Please design the small gear on a toy's motor spindle. Each kit has two, one on the drive motor and one on the dynamo, so 100,000 a year.

The spindle is 2 mm and knurled. From the motor's face it is 8 mm long on one motor and 9 mm on the other; a boss stands up to 1.6 mm high round it. The gear meshes with an acetal wheel with 45 teeth, module 0.5, 20° pressure angle and a profile shift of −0.3. That wheel lies from 4.5 to 7.5 mm off the motor's face, floats 0.2 mm each way, and has its axis 14.2 mm away. The ratio must be 3.75:1.

Worst torque is 2.6 mN m, in either direction, at up to about 12,000 rpm. No oil can be expected after the first greasing.

A ratio of 3.75 against 45 teeth means 12 teeth. So few would be undercut at the root, so I shift the profile out by 0.3, which also matches the wheel's −0.3. The addendum is cut to 0.9 of the module; the tips then keep 0.125 mm from the wheel's roots at 14.2 mm centres. Root fillets have a radius of 0.15 mm.

Acetal moulds small teeth well. Against the wheel, which is acetal too, it would wear and squeak if it ran dry, so the teeth depend on the first greasing; how long that lasts at 12,000 rpm is still to be tried. The load is light: 2.6 / 3 = 0.9 N at the pitch circle.

The gear is 4.5 mm wide. Pressed flush with the end of the shorter spindle, it covers 3.5 to 8 mm, so the wheel stays in full mesh through its float. The bore is 1.95 mm, 0.05 mm tight on the spindle, with a lead-in at the end that goes on first. Between bore and tooth roots 1.55 mm of plastic remain. Three pin gates in that ring fill it evenly and keep the bore round.

CAD program (build123d, mm):

```python
"""Pinion. z = 0 is its end toward the motor, 3.5 mm off the motor's face on both spindles."""

from math import acos, asin, cos, degrees, pi, radians, sin, sqrt, tan
from build123d import *

LEAD_IN = 0.4
MODULE, PRESSURE_ANGLE, SHIFT, PINION_ADDENDUM, BACKLASH = 0.5, 20, 0.3, 0.9, 0.1
PINION_TEETH = 12
TOOTH_ROOT_R = 0.3 * MODULE
PINION_W = 4.5
SPINDLE_D, PINION_GRIP = 2, 0.05  # the spindle's diameter, and how much tighter the bore is


def turned(points, at=(0, 0)):
    """A round body about z, from its (radius, z) outline."""
    with BuildPart() as body:
        with BuildSketch(Plane.XZ):
            Polygon(*points, align=None)
        revolve(axis=Axis.Z)
    return body.part.translate((*at, 0))


def bore(d, mouth, end, at=(0, 0), lead=LEAD_IN):
    """A straight hole with a lead-in."""
    way = 1 if end > mouth else -1
    return turned([(0, mouth), (d / 2 + lead, mouth), (d / 2, mouth + way * lead), (d / 2, end), (0, end)], at)


def gear_outline(teeth):
    """Involute teeth with rounded roots, the first on +X. Pinions are shifted out and wheels in."""
    shift, addendum = (SHIFT, PINION_ADDENDUM) if teeth == PINION_TEETH else (-SHIFT, 1)
    pitch, angle = MODULE * teeth / 2, radians(PRESSURE_ANGLE)
    base, root, tip = pitch * cos(angle), pitch + MODULE * (shift - 1.25), pitch + MODULE * (shift + addendum)
    thick = MODULE * (pi / 2 + 2 * shift * tan(angle)) - BACKLASH / 2
    centres = root + TOOTH_ROOT_R
    if centres > base:  # a wheel's fillets meet the involute, a pinion's the radial flank under it
        foot, aside = sqrt(base ** 2 + (sqrt(centres ** 2 - base ** 2) - TOOTH_ROOT_R) ** 2), TOOTH_ROOT_R / base
    else:
        foot, aside = sqrt(centres ** 2 - TOOTH_ROOT_R ** 2), asin(TOOTH_ROOT_R / centres)
    start = max(base, foot)

    def flank(r, tooth, side):
        roll = acos(min(base / r, 1))
        turn = 2 * pi * tooth / teeth + side * (thick / (2 * pitch) + tan(angle) - angle - tan(roll) + roll)
        return Vector(r * cos(turn), r * sin(turn))

    def root_fillet(tooth, side):
        centre = flank(centres, tooth, side).rotate(Axis.Z, side * degrees(aside))
        upper, lower = flank(foot, tooth, side), centre * root / centres
        return upper, centre + (upper + lower - 2 * centre).normalized() * TOOTH_ROOT_R, lower

    edges = []
    for k in range(teeth):
        rise, fall = ([flank(r, k, side) for r in (start, (start + tip) / 2, tip)] for side in (-1, 1))
        down, up = root_fillet(k, 1), root_fillet(k + 1, -1)
        runs = [rise, (rise[2], fall[2]), fall[::-1], (fall[0], down[0]), down, (down[2], up[2]), up[::-1], (up[0], flank(start, k + 1, -1))]
        edges += [Edge.make_three_point_arc(*points) if len(points) == 3 else Edge.make_line(*points) for points in runs if points[0] != points[-1]]
    return Face(Wire(edges))


with BuildPart() as pinion:
    extrude(gear_outline(PINION_TEETH), PINION_W)
    add(bore(SPINDLE_D - PINION_GRIP, 0, PINION_W, lead=0.25), mode=Mode.SUBTRACT)

result = pinion.part
```
